Two piston rods drive the table of a pneumatic slide through this cross plate at its front. The rods lie 28 mm apart and 29.5 mm below the table's top face, and each pushes with up to 201 N and pulls with 173 N. Each carries a hexagon collar, 13 mm across flats, behind the plate, with a 7 mm sleeve reaching 4.65 mm forward to a round nut 15 mm across and 5 mm thick. The rods may lie 0.5 mm off true and must not strain the table's guide. The table's front end offers M4 threads 13 mm either side of centre and 7 mm down, and 3 mm dowels at 7 mm and 3.2 mm. Customers bolt tools to the front with M4 screws at 20 mm pitch and 7 mm centring sleeves, so nothing may stand proud there. The machine's surface is 40 mm below the table's face. We build 2,000 slides a year, with one plate in each.

The plate has to pass thrust but no side force, so the rods float in it. Its 8 mm holes leave the 7 mm sleeves 0.5 mm all round. The 18 mm wide pockets are 5.5 mm deep in a 10 mm plate, which leaves a 4.5 mm web between collar and nut, 0.15 mm less than the sleeve. The nuts end 0.35 mm below the front face.

Both rods together push with 402 N, 29 mm below the plate's top edge, and try to prise it off the table. The screws, 6.5 mm from that edge, each hold 402 × 29 / 6.5 / 2 = 0.9 kN. Their heads lie in seats 4.4 mm deep.

It is milled from 6061-T6 flat bar in two set-ups and hard anodised, because tools are changed on it. The top lies 0.5 mm below the table's face, so a payload may overhang it, and the bottom clears the machine by 1.2 mm.

CAD program (FreeCAD, mm):

```python
"""Yoke. y runs from the table's top face down to the slide's base, z from the plate's front face to the rear."""

from math import radians, tan
import FreeCAD as App
import Part
from FreeCAD import Vector


class Drilling:
    """A drilled, tapped or reamed hole. Depths count from its mouth, to the end of the full diameter."""

    def __init__(self, d, depth, mouth=0, point=140):
        self.d = d
        self.depth = depth
        self.mouth = mouth  # diameter of the 90 degree countersink
        self.point = point  # the drill's angle; 180 leaves a flat floor

    @property
    def cone(self):
        return self.d / 2 / tan(radians(self.point / 2)) if self.point < 180 else 0


def tapped(thread, depth, chamfer=0.2):
    return Drilling(thread, depth, thread + 2 * chamfer)


BORE_X, BORE_Y = 14, 29.5
GRID = 20  # pitch of the mounting holes
EDGE = 0.3  # broken edges and lead-ins
SIDES = (-1, 1)
YOKE_W, YOKE_T, YOKE_TOP, YOKE_BOTTOM = 65, 10, 0.5, 38.8
YOKE_CORNER, YOKE_EDGE = 0.8, 0.4
NUT_POCKET_W, NUT_POCKET_DEPTH = 18, 5.5
ROD_HOLE = Drilling(8, YOKE_T, 8.4)  # the collars' sleeves float in these
YOKE_THREAD = tapped(4, YOKE_T)
YOKE_THREAD_X, YOKE_THREAD_YS = 27.5, (7.5, 7.5 + GRID)
YOKE_RECESS = Drilling(7, 1.6, 7.4, point=180)  # 7 H7 for centring sleeves ZBH-7
YOKE_SCREW_X = 13
YOKE_SCREW_Y = 7
YOKE_SCREW_HOLE, YOKE_SCREW_SEAT = Drilling(4.5, YOKE_T), Drilling(8, 4.4, 8.4, point=180)  # ISO 4762 M4
DOWEL_X, DOWEL_Y, DOWEL_D, DOWEL_L = 7, 3.2, 3, 8  # ISO 2338
DOWEL_HOLE = Drilling(DOWEL_D, DOWEL_L / 2 + 1, DOWEL_D + 2 * EDGE)
FRONT = Vector(0, 0, -1)
REAR = Vector(0, 0, 1)


def polygon(points):
    return Part.Face(Part.makePolygon([*points, points[0]]))


def both_sides(half):
    """The right half of an outline, followed by its mirror image."""
    return [*half, *((-x, y) for x, y in reversed(half))]


def turned(profile):
    """Revolves (diameter, z) corners about Z."""
    face = polygon([Vector(d / 2, 0, z) for d, z in profile])
    return face.revolve(Vector(0, 0, 0), Vector(0, 0, 1), 360)


def drill(shape, hole, points, normal, through=False):
    """Cuts a Drilling at each point of the face with that normal."""
    profile = [(0, 0)]
    if hole.mouth:
        profile += [(hole.mouth, 0), (hole.d, (hole.d - hole.mouth) / 2)]
    else:
        profile += [(hole.d, 0)]
    profile += [(hole.d, -hole.depth), (0, -hole.depth - (0 if through else hole.cone))]
    cutter = turned(profile)
    rotation = App.Rotation(Vector(0, 0, 1), normal)
    for point in points:
        shape = shape.cut(cutter.transformed(App.Placement(Vector(*point), rotation).toMatrix()))
    return shape


def yoke_outline():
    side = YOKE_W / 2
    return both_sides([(side - YOKE_CORNER, YOKE_TOP), (side, YOKE_TOP + YOKE_CORNER), (side, YOKE_BOTTOM)])


def nut_pocket(x, y):
    r = NUT_POCKET_W / 2
    left, right = Vector(x - r, y, 0), Vector(x + r, y, 0)
    arc = Part.Arc(left, Vector(x, y - r, 0), right).toShape()
    sides = Part.makePolygon([right, Vector(x + r, y + NUT_POCKET_W, 0), Vector(x - r, y + NUT_POCKET_W, 0), left])
    return Part.Face(Part.Wire([arc, *sides.Edges])).extrude(Vector(0, 0, NUT_POCKET_DEPTH))


yoke = polygon([Vector(x, y, 0) for x, y in yoke_outline()]).extrude(REAR * YOKE_T)
yoke = yoke.makeChamfer(YOKE_EDGE, [e for e in yoke.Edges if e.BoundBox.ZMax < 0.01])
# Pockets for the rod nuts, open toward the base
for side in SIDES:
    yoke = yoke.cut(nut_pocket(side * BORE_X, BORE_Y))
yoke = drill(yoke, ROD_HOLE, [(side * BORE_X, BORE_Y, YOKE_T) for side in SIDES], REAR, through=True)
# Payload face
threads = [(x, y, 0) for x in (-YOKE_THREAD_X, 0, YOKE_THREAD_X) for y in YOKE_THREAD_YS]
yoke = drill(yoke, YOKE_THREAD, threads, FRONT, through=True)
yoke = drill(yoke, YOKE_RECESS, [(0, y, 0) for y in YOKE_THREAD_YS], FRONT)
# Joint with the table
screws = [(side * YOKE_SCREW_X, YOKE_SCREW_Y, 0) for side in SIDES]
yoke = drill(yoke, YOKE_SCREW_HOLE, screws, FRONT, through=True)
yoke = drill(yoke, YOKE_SCREW_SEAT, screws, FRONT)
yoke = drill(yoke, DOWEL_HOLE, [(side * DOWEL_X, DOWEL_Y, YOKE_T) for side in SIDES], REAR)

result = yoke.removeSplitter()
Part.show(result)
```
